Inside a fan heater, this wall forms the left side of the hot-air tunnel and keeps heat off the outer panel. With x from the case front, y from the centreline and z from the floor, the nearest 330 °C element surface is at y = 116 and the outer panel's inner face at y = 171.5. The inner floor's flange ends at y = 137, with fixings at z = 126, x = 50, 285 and 520. The deck's underside is at z = 408, fixed at x = 43, 234 and 429, y = 151. The base's top is at z = 101.5, fixed at x = 115, 315 and 515, y = 151; castor nuts occupy it before x = 87 and after x = 545. The base's rim, 1.5 mm thick, stands against the outer panel's inner face up to z = 115. The outlet seats on the plane x = 14.5, with M4 screws at y = 146, z = 163 and 383. The outer panel attaches at x = 21, z = 158 and 382. A fan blows in from x = 630. Yearly need: 600.

The wall stands at y = 137, against the floor's flange. That leaves 21 mm to the elements and 33.6 mm of air to the outer panel. I use 0.91 mm galvanised steel, laser cut and folded; it is riveted, so it needs neither welding nor paint. Its zinc must stay below 200 °C, which is to be tested.

At the front the sheet turns out to the outer panel and then back 14 mm along it. This makes a face for the outlet, with 5.4 mm holes for self-clinching M4 nuts, and a flange for the panel's rivets. At the rear it flares out at 45° to within about 2 mm of the panel, so the fan's air enters the tunnel rather than the insulating gap.

Top and bottom flanges are 23 mm wide. The foot runs only from x = 95 to 535, between the castor nuts.

The part in FreeCAD (millimetres):

```python
"""Left liner."""

import FreeCAD as App
import Part
from FreeCAD import Vector

T, THIN, THICK = 1.21, 0.91, 1.52  # sheet gauges; bends have an inside radius of one thickness
RIVET_HOLE = 3.4
RIVET_SLACK = 3.8
CLINCH = {3: (4.2, 6.4, 1.5), 4: (5.4, 7.9, 2), 6: (8.7, 11, 4), 8: (10.5, 12.7, 5.5)}  # self-clinching nuts: shank and hole, body, height
HALF = 174
BASE_Z = 100
COVER_PLAY = 0.4
SIDE_Y = HALF - T - COVER_PLAY  # outer face of a side panel
IN_Y = SIDE_Y - THIN  # its inner face
WALL_Z = (117, 404)  # upright flanges run between the base's rim and the deck
FRONT_X = 14.5
TUNNEL_Y = 137
FLOOR_END = 535
FLARE_X = 560
FLARE = 32
DECK_Z = 408
LINER_FLANGE = 23
DECK_TOP = DECK_Z + T
FAN_Z = 262
DUCT_Z = 273
OUTLET_SCREWS = [(146, z) for z in (-110, 110)]
GRILLE_T = 1.9
OUTLET_X = FRONT_X - GRILLE_T - T  # front face of the outlet's own flange, which has a grille between it and this part

X, Y, Z = Vector(1, 0, 0), Vector(0, 1, 0), Vector(0, 0, 1)


def spots(axis, points):
    """The seats of a row of fasteners."""
    return [(Vector(*p), axis) for p in points]


SIDE_LINER = spots(Y, [(21, SIDE_Y, z) for z in (158, 382)])
LINER_BASE = spots(Z, [(x, 151, BASE_Z) for x in (115, 315, 515)])
LINER_DECK = spots(Z, [(x, 151, DECK_TOP) for x in (43, 234, 429)])
LINER_FLOOR = spots(Y, [(x, TUNNEL_Y + THIN, 126) for x in (50, 285, 520)])
FLANGE_SCREWS = spots(X, [(OUTLET_X, y, DUCT_Z + z) for y, z in OUTLET_SCREWS])


def folded(line, t, axis, length):
    """A strip of sheet folded to the left along a line, with the metal on its left, extruded by length along the axis."""
    outside = [Vector(*p) for p in line]
    left = [axis.cross(b - a).normalize() for a, b in zip(outside, outside[1:])]
    inside = [p + (m + n) * (t / (1 + m.dot(n))) for p, m, n in zip(outside, left[:1] + left, left + left[-1:])]
    profile = Part.makePolygon(outside + inside[::-1] + outside[:1])
    strip = Part.Face(profile).extrude(axis * length)
    for corners, radius in ((outside[1:-1], 2 * t), (inside[1:-1], t)):
        middles = [p + axis * (length / 2) for p in corners]
        edges = [e for e in strip.Edges if any((e.CenterOfMass - m).Length < 0.001 for m in middles)]
        strip = strip.makeFillet(radius, edges)
    return strip


def drill(seats, d, depth=8):
    return [Part.makeCylinder(d / 2, depth, p - axis * (depth / 2), axis) for p, axis in seats]


def make_left_liner():
    y, lip, foot = TUNNEL_Y, TUNNEL_Y + LINER_FLANGE, BASE_Z + THICK
    low, high = WALL_Z
    wall = folded(
        [(FRONT_X + 14, IN_Y, low), (FRONT_X, IN_Y, low), (FRONT_X, y, low), (FLARE_X, y, low), (FLARE_X + FLARE, y + FLARE, low)],
        THIN, Z, high - low,
    )
    top = folded([(33, lip, DECK_Z), (33, y, DECK_Z), (33, y, FAN_Z)], THIN, X, FLARE_X - 5 - 33)
    bottom = folded([(95, y, FAN_Z), (95, y, foot), (95, lip, foot)], THIN, X, FLOOR_END - 95)  # the foot lies between the castors' nuts
    liner = wall.multiFuse([top, bottom]).removeSplitter()
    holes = drill(SIDE_LINER + LINER_BASE + LINER_DECK, RIVET_HOLE)
    holes += drill(LINER_FLOOR, RIVET_SLACK)
    holes += drill(FLANGE_SCREWS, CLINCH[4][0], 10)
    return liner.cut(holes)


result = make_left_liner()
Part.show(result)
```
